- A toy dog looks for obstacles with an infrared emitter and a receiver, side by side on one small board behind a dark window in its throat. This part keeps the emitter's light from reaching the receiver directly.
- Datum: the emitter's axis, at the face of the board.
- The emitter needs 3.6 mm clear across.
- The window has a 6.1 mm bore on that axis. Its outer surface crosses the axis 11.5 mm from the board and leans 25 degrees from square. The part comes in from the board's side and has to end flush there.
- The beam should be no wider than about 10 degrees, seen from the datum.
- It carries no load, and is used indoors and dry.
- 100,000 a year.

The light has to be walled in from the board right through the window, so the part is a tube 11.5 mm long on its axis. It is moulded in grey ABS; whether so thin a wall stops infrared is to be tested.

The bore is 3.9 mm at the board and 3.7 mm at the far end, which clears the emitter and lets the core draw. The outside narrows the same way, from 6.1 mm to about 5.9 mm in the window. That leaves about 0.1 mm all round for glue, and the wall stays near 1.1 mm.

An open end would let out a cone of nearly 20 degrees. So the end is closed by a wall about 1.2 mm thick with a 1.4 mm hole, which narrows the cone to about 7 degrees. The end follows the window's slanting, curved surface and finishes flush with it. It therefore fits at one angle only, and has to be turned to match before the glue sets.

The part in build123d (millimetres):

```python
"""Sensor hood. It keeps the emitter's light from the receiver beside it, and ends flush with the window."""

import math
from build123d import *

DRAFT = 0.6
SLOPE = math.tan(math.radians(DRAFT))
NECK_TILT = 35.5
NECK = Plane((-16.5, 73.2, 0), (math.cos(math.radians(NECK_TILT)), math.sin(math.radians(NECK_TILT)), 0), (-math.sin(math.radians(NECK_TILT)), math.cos(math.radians(NECK_TILT)), 0))
COLLAR_BASE = (37, 28)
COLLAR_TOP = (35, 27)
COLLAR_H = 11
HOOD_D = 6
HOOD_Z = 4.6
HOOD_LENGTH = 11.5


def rod(at, d, z0, z1):
    return Solid.make_cylinder(d / 2, abs(z1 - z0), Plane((*at, min(z0, z1))))


def post(at, d, tip, root):
    """A boss or a cored hole along z: d across at its tip, with draft toward its root."""
    return Solid.make_cone(d / 2, d / 2 + abs(root - tip) * SLOPE, abs(root - tip), Plane((*at, tip), z_dir=(0, 0, root - tip)))


def oval(x, sizes, z0, z1, plane=Plane.XY, top=None):
    """An elliptic column, or with top a cone."""
    low, high = (Wire(Edge.make_ellipse(*s, Plane((x, 0, z)))) for s, z in ((sizes, z0), (top or sizes, z1)))
    return plane * (Solid.make_loft([low, high], ruled=True) if top else Solid.extrude(Face(low), (0, 0, z1 - z0)))


def collar_band(inset=0.0, z0=0.0, z1=COLLAR_H):
    sizes = [[a + (b - a) * z / COLLAR_H - inset for a, b in zip(COLLAR_BASE, COLLAR_TOP)] for z in (z0, z1)]
    return oval(0, sizes[0], z0, z1, top=sizes[1])


AHEAD = NECK.to_local_coords(NECK.origin - Vector(1, 0, 0))  # level and forward, in the collar
HOOD_TIP = Vector((COLLAR_BASE[0] - COLLAR_TOP[0]) * HOOD_Z / COLLAR_H - COLLAR_BASE[0], 0, HOOD_Z)
IR_AT = Plane(HOOD_TIP - AHEAD * HOOD_LENGTH, (0, 1, 0), AHEAD)  # the face of the infrared board: it stands upright, and looks out under the chin

with BuildPart() as hood:
    add(post((0, 0), HOOD_D - 0.2, HOOD_LENGTH + 3, 0) & IR_AT.to_local_coords(collar_band(0, -10)))
    add([post((0, 0), 3.7, HOOD_LENGTH, 0) & IR_AT.to_local_coords(collar_band(1.2, -10)), rod((0, 0), 1.4, 0, 2 * HOOD_LENGTH)], mode=Mode.SUBTRACT)

result = hood.part
```
